A pin rises behind a greenhouse bench and pulls it onto a car. This part guides the pin on the moving crossbar. Heights are from the crossbar's middle, distances from its front face.

- Crossbar: 60 mm square steel tube.
- Pin: 29.8 mm in diameter, upright, axis 25 mm from the face, stroke 75 mm. Its lower end is at -126 mm when down and -51 mm when up.
- With the pin down, a stud stands out of it, its underside at +39 mm; it rises with the pin.
- An actuator's carrier plate, 36 mm wide, is fixed parallel to the crossbar, 50 mm from its face.
- Pull: up to 3 kN, square to the crossbar's face, at about +160 mm.
- The pin must slide without greasing, in damp and dust.
- One per car, 12 a year.

The pull acts far above the guide, so what counts is the distance between two bearing points. A block 50 x 50 x 90 mm, from -61 to +29 mm, takes a lined bush 30 mm long at each end. The top stays 10 mm below the stud.

With the pin raised, its end still sits 20 mm deep in the lower bush. The two reactions are then 55 mm apart, about 11 kN above and 8 kN below. That is 12 to 13 MPa on the linings, which run dry.

S235 bar welds to the crossbar on one side and to the carrier plate on the other. The 50 mm depth joins the two faces directly. One 34 mm H7 bore runs right through, so both bushes line up; it is finished after welding and galvanising, since both would spoil the fit. Chamfers of 1 mm lead the bushes in.

The part in build123d (millimetres):

```python
"""Catch guide. The origin lies on the pin's axis, 6 mm below the crossbar's middle; z points up."""

from build123d import *

CATCH_GUIDE, CATCH_GUIDE_Z, CATCH_BUSH = (50, 50, 90), -55, (34, 30)


def mid(size, at=0):
    return at - size / 2, at + size / 2


def block(xs, ys, zs, mode=Mode.ADD):
    """A block between three pairs of limits."""
    with Locations(Vector(*(sum(limits) / 2 for limits in (xs, ys, zs)))):
        Box(*(abs(b - a) for a, b in (xs, ys, zs)), mode=mode)


thick, width, height = CATCH_GUIDE
with BuildPart() as guide:
    block(mid(thick), mid(width), (CATCH_GUIDE_Z, CATCH_GUIDE_Z + height))
    Hole(CATCH_BUSH[0] / 2)  # H7
    chamfer(guide.edges().filter_by(GeomType.CIRCLE), 1)

result = guide.part
```
